Side plate of a rope hoist, 150 a year. Points are (u,v) in mm from its lower front corner; the rear is negative.

- Outline with radii, flush with the cover, 3 outside the sheets: (0,0) (0,332) (-140,384,40) (-208,384,30) (-235,360,20) (-375,360,16) (-375,140,14) (-250,140,20) (-250,27,25) (-223,0,25).
- Bearings 47×12, from inside, 0.6 float, 1 kN: drum (-179.5,297), countershaft (-246.3,248.5). A 40 mm gear hub passes through.
- Cross bars, 12 mm spigots 4 long, M6: (-30,12.5) (-195,12.5) (-362.5,272) (-362.5,300) (-26.9,328.6).
- Shroud: ring 107.5/113 round drum; M6 (-24,254).
- Gear case outside, M4: radius 77 round drum, ±35°, ±115°; radius 29 round countershaft, ±128°; zero at 36°.
- Motor passes: (-313,200), 80 square, brake 87, socket 14×24 forward.
- Front edge, M8: v=50, 170, 290.
- Wires: (-130,205), 38 mm clear, rubber-lined.
- M4 units: (-160,58) (-160,142) (-208,108) (-208,192) (-82,311) (-62,311); earths (-50,200) (-56,36) (-300,326).
- M4 cover: (-80,320) (-80,36) (-204,44) (-350,330) (-360,154).
- M3: board (-138±57,124±47); supply, from outside, (-55,82.5) (-55,137.5).

The two shafts must stay parallel and at their gear distance, so the bearing seats decide how this plate is made. It is laser-cut from 15 mm 6061. Then the bearing seats, bar seats and shroud groove are milled from the inner face in one set-up. The small holes follow in a jig.

The bearing seats are 12.6 mm deep, which gives a 12 mm bearing its 0.6 mm of float. Behind them a 2.4 mm lip with a 43 mm bore holds the outer ring and lets the 40 mm hub through.

Five close-fitting spigots would fight each other. Only the two bars furthest apart, about 440 mm, have 12 mm seats and line up the plate. The other three have 12.5 mm.

The shroud's groove is 2 mm deep, with 0.25 mm of play outside the ring and 1 mm inside. The motor's opening follows its square body, round brake and socket. The 44 mm wire hole leaves room for a 3 mm liner. Frame and supply screws are countersunk and lie flush with the outer face.

The model, in CadQuery:

```python
"""Board plate. The near side plate: it carries the 24 V supply, the filter, the contactor, the slack-rope switch and the control board."""

import math
import cadquery as cq

SWITCH_HOLES = [(-10, 15), (10, 15)]
PLATE_T = 15
HOIST_REAR, HOIST_STEP, HOIST_WAIST, HOIST_ROOF, HOIST_TOP = -375, -250, 140, 360, 384
HOIST_BACKS = [(-140, HOIST_TOP, 40), (-208, HOIST_TOP, 30), (-235, HOIST_ROOF, 20), (HOIST_REAR, HOIST_ROOF, 16),
               (HOIST_REAR, HOIST_WAIST, 14), (HOIST_STEP, HOIST_WAIST, 20), (HOIST_STEP, 27, 25), (-223, 0, 25)]
HOIST_BROW = 332  # height of the side plates at the head
PLATE_OUTLINE = [(0, 0), (0, HOIST_BROW), *HOIST_BACKS]
HIGH_POSTS, LOW_POSTS = [(-80, 320), (-80, 36), (-204, 44)], [(-350, 330), (-360, 154)]  # the covers' screws
HOIST_SCREWS = (50, 170, 290)  # v of the threads in the front edge, for the screws that come through the column's head
SKIN_T, SKIN_IN, SKIN_SEAM = 2, 3, 286
BAR_W = 15
BAR_SEAT = 12
BAR_SEAT_DEEP = 4.5
LOCATING_BARS, BAR_SEAT_WIDE = (0, 3), 12.5  # the two bars that lie furthest apart fit their seats, and so line up the bearings; the others have play
MODULE = 1.5
PINION_Z = 20
WHEEL_Z = 90
STAGE, TRAIN_ANGLE = MODULE * (PINION_Z + WHEEL_Z) / 2, 36
MOTOR_AT = (-313, 200)
COUNTER_AT, DRUM_AT = [(MOTOR_AT[0] + k * STAGE * math.cos(math.radians(TRAIN_ANGLE)), MOTOR_AT[1] + k * STAGE * math.sin(math.radians(TRAIN_ANGLE))) for k in (1, 2)]
MOTOR_W = 80
BRAKE_D = 87
SEAT_D, SEAT_W, SEAT_LIP, END_FLOAT = 47, 12, 43, 0.6  # sealed ball bearing 6005; the near seats are deeper by the float
CASE_WHEEL_R = 71
CASE_PINION_R = 23
CASE_WHEEL_ANGLES, CASE_PINION_ANGLE, CASE_SCREW_OUT = (35, 115), 128, 6
SHROUD_BORE = 106
SHROUD_WALL = 3.5
SHROUD_SUNK = 2
SHROUD_PLAY = 0.25
SHROUD_SCREW = (-24, 254)
SLACK_AT = (-72, 326)
SUPPLY_AT = (-55, 110)
FILTER_AT = (-160, 100)
CONTACTOR_AT = (-208, 150)
EARTH_AT = (-50, 200)
BOND_ATS = {"belly": (-56, 36), "hood": (-300, 326)}
TAB_HOLES, SUPPLY_HOLES = [(0, -42), (0, 42)], [(0, -27.5), (0, 27.5)]
BOARD_AT = (-138, 124)
BOARD_HOLES = [(x, y) for x in (-57, 57) for y in (-47, 47)]
WIRE_WINDOW_AT = (-130, 205)
WIRE_WINDOW_D = 44
PITCH = {3: 0.5, 4: 0.7, 5: 0.8, 6: 1, 8: 1.25, 12: 1.75, 16: 2}  # metric coarse
CLEAR = {3: 3.4, 4: 4.5, 5: 5.5, 6: 6.6, 8: 9, 12: 13.5}  # clearance holes


def polar(r, angle, centre=(0, 0)):
    return centre[0] + r * math.cos(math.radians(angle)), centre[1] + r * math.sin(math.radians(angle))


def blind_threads(places, d, depth):
    """Blind tapped holes: the thread, and the core hole two pitches deeper."""
    return places.cboreHole(round(d - PITCH[d] + 0.01, 1), d, depth, depth + 2 * PITCH[d])


def countersinks(places, d):
    """Clearance holes for ISO 10642 screws."""
    return places.cskHole(CLEAR[d], 2.24 * d, 90)


def shifted(points, centre):
    return [(centre[0] + x, centre[1] + y) for x, y in points]


BROW_SLOPE = math.degrees(math.atan2(HOIST_TOP - HOIST_BROW, HOIST_BACKS[0][0]))  # of the roof, seen from the head
SKIN_REAR = HOIST_REAR + SKIN_IN
HOOD_START = polar(SKIN_IN, BROW_SLOPE + 90, polar(2, BROW_SLOPE, (0, HOIST_BROW)))
SKIN_SCREWS = {  # where each cross bar meets the outside of the sheet, and the way that faces
    "belly": [(-30, SKIN_IN, 270), (-195, SKIN_IN, 270), (SKIN_REAR, SKIN_SEAM - 14, 180)],
    "hood": [(SKIN_REAR, SKIN_SEAM + 14, 180), (*polar(22, BROW_SLOPE, HOOD_START), BROW_SLOPE - 90)]}
BARS = [polar(-SKIN_T - BAR_W / 2, a, (u, v)) for u, v, a in SKIN_SCREWS["belly"] + SKIN_SCREWS["hood"]]
FRAME_SCREWS = BARS + [SHROUD_SCREW]
CASE_SCREWS = [*[polar(CASE_WHEEL_R + CASE_SCREW_OUT, TRAIN_ANGLE + side * a, DRUM_AT) for a in CASE_WHEEL_ANGLES for side in (1, -1)],
               *[polar(CASE_PINION_R + CASE_SCREW_OUT, TRAIN_ANGLE + side * CASE_PINION_ANGLE, COUNTER_AT) for side in (1, -1)]]
SHROUD_D = SHROUD_BORE + 2 * SHROUD_WALL

# the inner face lies on z = 0
plate = cq.Workplane("XY").polyline([p[:2] for p in PLATE_OUTLINE]).close().extrude(PLATE_T)
for x, y, radius in HOIST_BACKS:
    plate = plate.edges(cq.selectors.NearestToPointSelector((x, y, PLATE_T / 2))).fillet(radius)

# seats for the bearings and the cross bars, and the shroud's groove
plate = (
    plate
    .pushPoints([COUNTER_AT, DRUM_AT]).circle(SEAT_D / 2).cutBlind(SEAT_W + END_FLOAT)
    .pushPoints([b for k, b in enumerate(BARS) if k in LOCATING_BARS]).circle(BAR_SEAT / 2).cutBlind(BAR_SEAT_DEEP)
    .pushPoints([b for k, b in enumerate(BARS) if k not in LOCATING_BARS]).circle(BAR_SEAT_WIDE / 2).cutBlind(BAR_SEAT_DEEP)
    .faces("<Z").edges("%CIRCLE").filter(lambda e: e.IsClosed()).chamfer(0.5)
    .pushPoints([DRUM_AT]).circle(SHROUD_D / 2 + SHROUD_PLAY).circle(SHROUD_BORE / 2 - SHROUD_PLAY).cutBlind(SHROUD_SUNK)
)

# holes from the outer face
plate = plate.faces(">Z").workplane(origin=(0, 0, 0))
plate = plate.pushPoints([COUNTER_AT, DRUM_AT]).hole(SEAT_LIP)
plate = countersinks(plate.pushPoints(FRAME_SCREWS), 6)
plate = plate.pushPoints(HIGH_POSTS + LOW_POSTS).hole(4)
plate = blind_threads(plate.pushPoints(CASE_SCREWS), 4, 9)
plate = plate.pushPoints([WIRE_WINDOW_AT]).hole(WIRE_WINDOW_D)
plate = countersinks(plate.pushPoints(shifted(SUPPLY_HOLES, SUPPLY_AT)), 3)
plate = (
    plate
    .pushPoints([*shifted(TAB_HOLES, FILTER_AT), *shifted(TAB_HOLES, CONTACTOR_AT), EARTH_AT, *BOND_ATS.values()]).hole(4)
    .pushPoints(shifted([(x, -y) for x, y in SWITCH_HOLES], SLACK_AT)).hole(4)
    .pushPoints(shifted(BOARD_HOLES, BOARD_AT)).hole(3)
)

# threads in the front edge
front = plate.faces(">X").workplane(origin=(0, 0, 0))
plate = blind_threads(front.pushPoints([(v, PLATE_T / 2) for v in HOIST_SCREWS]), 8, 22)

# the motor comes out through this, with its brake and socket
motor = cq.Workplane("XY", origin=(*MOTOR_AT, 0))
opening = (
    motor.box(MOTOR_W + 2, MOTOR_W + 2, PLATE_T, centered=(True, True, False)).edges("|Z").fillet(9)
    .union(motor.circle(BRAKE_D / 2 + 2.5).extrude(PLATE_T))
    .union(motor.box(MOTOR_W / 2 + 16, 26, PLATE_T, centered=(False, True, False)).edges("|Z").fillet(2))
)

result = plate.cut(opening)
```
